A fixed 16 mm cross rod in a washing robot carries several swinging parts side by side. Between the forked ribs of a bin door and the next part on the rod there are gaps of 75.5 mm, four to a robot, so 240 a year. The ribs swing through 60° on bushes 18 mm in outside diameter, which are pressed into them and must not creep out. When the robot's trailing squeegee glances along a wall, a side load of up to 500 N passes along the rod. During assembly the rod, tapered to 15 mm at its tip, is pushed through all these parts blind. Dirty water and grit get everywhere.

Nothing here carries the rod's bending; the part only keeps its neighbours apart. A length of 304 stainless tube, 20 mm outside and 17 mm inside, sawn to 75 mm and deburred, is enough and doesn't rust.

The outside diameter comes from the bushes. At 20 mm the tube's end reaches past the 18 mm bush onto the rib, so it also keeps the bush from creeping out on that side.

The 17 mm bore leaves 1 mm on the rod. The tapered tip finds its way in even when the tube hangs a little low, and grit doesn't jam it.

At 75 mm in a 75.5 mm gap, half a millimetre of play remains and the door swings freely. The end face has 87 mm², so 500 N presses with less than 6 MPa.

These four tubes don't reach the 21 mm between the two ribs of each fork. If that stayed empty, a 5 mm long bush could creep right out into it, and the side load would have to cross it by bending the ribs. A rib is 5 mm thick and 13 mm wide where it meets the door, 100 mm from the rod, so the full 500 N would mean over 900 MPa in a steel that yields near 210. So the bin door's designer is asked to put a 20.5 mm length of the same tube on the rod between the ribs of each fork, two to a robot. It has the same half millimetre of play and the same end face, so it stops the bushes on their inner side and carries the 500 N across. The model below is the 75 mm tube, which needs no change for it.

The part in OpenSCAD (millimetres):

```openscad
// Short spacer.

$fn = 96;

short_spacer = 75;
eps = 0.01;

module sleeve(outside, inside, length) {
    difference() {
        cylinder(d = outside, h = length);
        translate([0, 0, -eps])
            cylinder(d = inside, h = length + 2 * eps);
    }
}

sleeve(20, 17, short_spacer);
```
